- Job: carry one wheel of a four-wheeled toy of 0.7 kg, and turn with it. The same axle should serve driven and free wheels.
- Measured along the axle from the wheel's middle, in mm.
- Wheel: plastic hub from -4 to 4, bore 2.46; it must not slip.
- Gear, on driven wheels only: plastic hub from 12.8 to 17, bore 2.45. It passes up to 0.035 N m and must keep its place.
- Bearings: plain plastic bores of 2.7 that begin 17.3 from the middle on both sides, and are closed at 20.2.
- Worst load: the whole toy landing on one wheel, and drops.
- Dry rooms, a little grease.
- 400,000 a year.

400,000 identical small pins a year call for cold heading, which wastes hardly any material and is faster than turning. Soft C10C steel forms well, and zinc keeps it from rusting.

The bores set 2.5 mm for wheel, gear and bearings, and a length of 40 mm leaves 0.2 mm at each end. With the toy's full 7 N on one wheel and about 37 mm between the bearings, the middle sees 7 x 37 / 4 = 65 N mm, or some 42 MPa. That leaves a margin for drops, which are to be tested.

Wheel and gear need a definite place. Between them, from 4 to 12.8 mm, the axle keeps a diameter of 3.2 mm. Both are pressed on until they meet this collar. The blank is wire of the collar's size, and both ends are extruded down from it. Knurls under the two hubs carry the torque. The ends are chamfered by 0.3 mm to find their bores.

The model, in build123d:

```python
"""Axle. It is knurled under the wheel and the gear, over the spans in AXLE_KNURLS, but drawn smooth."""

from build123d import *

AXLE_D, AXLE_L, AXLE_KNURLS = 2.5, 40, [(-4, 4), (12.8, 17)]
AXLE_COLLAR_D = 3.2  # between the knurls: wheel and gear are pressed against it


def turned(points, arc=360):
    """A body of revolution about z from its half section (r, z); a third number rounds that corner."""
    with BuildPart() as body:
        with BuildSketch(Plane.XZ) as section:
            with BuildLine():
                Polyline(*(p[:2] for p in points), close=True)
            make_face()
            for p in points:
                if len(p) > 2 and p[2] > 0.2:
                    fillet(section.vertices().sort_by_distance((p[0], p[1], 0))[0], p[2])
        revolve(axis=Axis.Z, revolution_arc=arc)
    return body.part


AXLE_COLLAR = [(AXLE_D / 2, AXLE_KNURLS[0][1]), (AXLE_COLLAR_D / 2, AXLE_KNURLS[0][1]), (AXLE_COLLAR_D / 2, AXLE_KNURLS[1][0]), (AXLE_D / 2, AXLE_KNURLS[1][0])]
AXLE_PROFILE = [(0, -AXLE_L / 2), (AXLE_D / 2 - 0.3, -AXLE_L / 2), (AXLE_D / 2, 0.3 - AXLE_L / 2), *AXLE_COLLAR, (AXLE_D / 2, AXLE_L / 2 - 0.3), (AXLE_D / 2 - 0.3, AXLE_L / 2), (0, AXLE_L / 2)]

with BuildPart() as axle:
    add(turned(AXLE_PROFILE))

result = axle.part
```
